A lithium-ion pack of 1.15 kg, 78 mm deep, 130 mm wide and 57 mm high, must slide in from the side of a walking-assistant robot and stay put when the robot is carried or laid on its side, which puts 11 N on it. Measured from the pack's centre on the flat chassis, with x pointing outward, there are M4 threads at x = -47, y = ±40 mm and screw holes from below at x = 52, y = ±8 mm for the foot of a strap 30 mm wide and 1.5 mm thick, which runs over the pack, presses it down and inward, and needs an anchor behind it with its top face 62 mm up. Two M5 bracket screws come up through the chassis, and their tips end level with its top at x = 10, y = 57 mm and x = 18, y = 66 mm. The shell's edge hangs 66 mm above the chassis on the outer side, and 20 trays are needed a year.

The pack slides in, so the tray stays open on the outer side and has a stop at the back. It is laser-cut from 1.5 mm 5052-H32 and bent. With only 11 N to hold, stiffness in handling matters more than strength.

Two lips 14 mm high guide the pack's ends with 0.5 mm of play each. They are low and only 36 mm long, which leaves most of each end free for the plug. The floor lifts the pack only 1.5 mm, so it passes under the shell's edge.

The rear wall is 56 mm wide and 67 mm high. A slot of 32 × 3 mm near its top takes the strap's end, so the strap needs screws only at its outer foot. The floor reaches past the wall on both sides to the two chassis threads, with relief cuts beside the bend. In front, a 30 mm tongue lies under the strap's foot and shares its two screws.

The part in CadQuery (millimetres):

```python
"""Battery tray. Two lips guide the pack to the rear wall, whose slot takes the strap."""

import cadquery as cq

CLEAR = {3: 3.4, 4: 4.5, 5: 5.5, 6: 6.6, 8: 9}
SHEET_T = 1.5  # sheet is bent to an inside radius of its thickness
BATTERY = (78, 130, 57)
TRAY_L, TRAY_PLAY, TRAY_EAR, TRAY_RELIEF = 100, 0.5, 15, 3
TRAY_LIP, TRAY_LIP_L, TRAY_LIP_X = 14, 36, -13  # clear of the tips of the bracket screws
STRAP_W = 30
STRAP_SCREW_PITCH = 16
PAD_T = 3
PAD_SQUEEZE = 1
FOOT_W, FOOT_HOLE = 18, 11  # the strap's foot, from the inside of its wall
TRAY_LIP_Y, WALL_X = BATTERY[1] / 2 + TRAY_PLAY + SHEET_T, -BATTERY[0] / 2 - SHEET_T
STRAP_X = BATTERY[0] / 2 + PAD_T - PAD_SQUEEZE  # the inside of its wall
STRAP_H = BATTERY[2] + PAD_T - PAD_SQUEEZE + SHEET_T
WALL_W, WALL_H, HOOK_SLOT = 56, STRAP_H + SHEET_T + 5, (STRAP_W + 2, 3)
HOOK_SLOT_Z = SHEET_T + STRAP_H - HOOK_SLOT[1] / 2
STRAP_SCREWS = [(STRAP_X + FOOT_HOLE, j * STRAP_SCREW_PITCH / 2) for j in (-1, 1)]
TRAY_SCREWS = [(-47, y) for y in (-40, 40)]


def tray_floor():
    floor = (
        cq.Workplane("XY", origin=(-BATTERY[0] / 2 - TRAY_EAR, 0, 0))
        .box(BATTERY[0] + TRAY_EAR, TRAY_L, SHEET_T, centered=(False, True, False))
        .edges("|Z")
        .fillet(3)
    )
    strap_foot = cq.Workplane("XY").box(STRAP_X + FOOT_W, STRAP_W, SHEET_T, centered=(False, True, False))
    relief = cq.Workplane("XY", origin=(WALL_X + 2 * SHEET_T + TRAY_RELIEF - 2 * TRAY_EAR, 0, 0)).box(
        2 * TRAY_EAR, WALL_W + 2 * TRAY_RELIEF, SHEET_T, centered=(False, True, False)
    )
    holes = cq.Workplane("XY").pushPoints(STRAP_SCREWS + TRAY_SCREWS).circle(CLEAR[4] / 2).extrude(SHEET_T)
    return floor.union(strap_foot).cut(relief).cut(holes)


def lip_block(width, z, radius):
    """A block across the tray, its two lower edges rounded."""
    return (
        cq.Workplane("XY", origin=(TRAY_LIP_X, 0, z))
        .box(TRAY_LIP_L, width, TRAY_LIP, centered=(True, True, False))
        .edges("|X and <Z")
        .fillet(radius)
    )


def wall_block(x, z, radius):
    """A block in front of the rear wall, its lower rear edge rounded."""
    return (
        cq.Workplane("XY", origin=(x, 0, z))
        .box(-WALL_X, WALL_W, WALL_H, centered=(False, True, False))
        .edges("|Y and <X and <Z")
        .fillet(radius)
    )


lips = lip_block(2 * TRAY_LIP_Y, 0, 2 * SHEET_T).cut(lip_block(2 * (TRAY_LIP_Y - SHEET_T), SHEET_T, SHEET_T))
wall = wall_block(WALL_X, 0, 2 * SHEET_T).cut(wall_block(WALL_X + SHEET_T, SHEET_T, SHEET_T))
hook_slot = cq.Workplane("XY", origin=(WALL_X, 0, HOOK_SLOT_Z)).box(4 * SHEET_T, *HOOK_SLOT)

result = tray_floor().union(lips).union(wall).cut(hook_slot)
```
